Carts are parked by hand, up to 20 mm to one side. A vehicle then creeps under and has to get a sprung 30 mm pin into a 33 mm hole in the cart's steel catch plate. Two of your parts, one turned over, flank the pin's path under the plate and lead it in. With two holes per cart, the rear one a slot 53 mm long in y, we need 800 a year.

Origin: the hole's centre, with y toward the side the pin comes from. The plate is 6 mm thick, 120 mm wide, and runs from y = -70 to 190. The pin rises at y = 150 until the ball in its tip meets the plate. The pin's full diameter begins 9.5 mm below the plate.

Moving the unbraked cart takes up to 640 N, sideways or forwards, and it mustn't be pushed away. The vehicle's highest point passes 30 mm below the plate; leave at least 10 mm.

The pin pushes the cart sideways along a ramp, and also pushes it forward. At 12°, with a friction of 0.15, moving 640 N sideways takes about 240 N forward, well below the 640 N that would roll the cart away. So the ramp is shallow: 120 mm long.

It opens from 15.5 mm off the centre line to 41 mm, so a pin may be 26 mm out. Beyond it, the mouth stays parallel for 40 mm, where the pin comes up. Round the hole, a straight neck from y = -20 to 20 keeps the pin within 0.5 mm of centre. The hole itself leaves 1.5 mm of play, and a neck as wide as the hole would use up all of it: a pin that slides along one flank would fit the round hole only at y = 0, and a flank welded slightly too far out would keep it from entering. So the necks stand 31 mm apart, and are welded with a spacer of that width between them, centred on the hole. The pin then has 2.8 mm of travel in which to snap in. Radii of 20 mm smooth both bends.

The part is 15 mm thick. That gives the pin's full diameter 5.5 mm of flank to bear on, and leaves 15 mm above the vehicle.

It is laser-cut from S235 and welded to the plate, whose edge stands out 6 mm for the bead. A flat shape serves both sides when turned over.

The part in CadQuery (millimetres):

```python
"""Catch guide."""

import math
import cadquery as cq

CATCH_HALF_W = 60
CATCH_BEHIND = 190
CATCH_HOLE = 33
FUNNEL_T, FUNNEL_ANGLE, FUNNEL_NECK, FUNNEL_L = 15, 12, 20, 120  # 82 wide at its mouth: it takes a pin that is 26 off


def outline(corners):
    """A face through the corners (x, y) or (x, y, radius), which run anticlockwise."""
    points = [c[:2] for c in corners]
    face = cq.Sketch().polygon(points + points[:1])
    for x, y, radius in [c for c in corners if len(c) == 3]:
        face = face.reset().vertices(cq.selectors.NearestToPointSelector((x, y, 0))).fillet(radius)
    return face.reset()


def make_catch_guide():
    """Two make a funnel. z = 0 lies halfway through the thickness, 7.5 under the plate. The vehicle comes under the cart from behind; 150 short of their holes the pins rise, and wait on their
    springs under the catch plates. As it creeps on, their balls roll there, and the funnels draw the cart over until the pins snap in."""
    neck, side = CATCH_HOLE / 2 - 1, CATCH_HALF_W - 6  # inside the hole's edge, so that a pin on one flank still snaps in; a step for the weld
    mouth, end = neck + FUNNEL_L * math.tan(math.radians(FUNNEL_ANGLE)), CATCH_BEHIND - 10
    corners = [(neck, -FUNNEL_NECK, 3), (side, -FUNNEL_NECK, 3), (side, end, 3), (mouth, end, 3), (mouth, FUNNEL_NECK + FUNNEL_L, 20), (neck, FUNNEL_NECK, 20)]
    return cq.Workplane("XY").placeSketch(outline(corners)).extrude(FUNNEL_T / 2, both=True)


result = make_catch_guide()
```
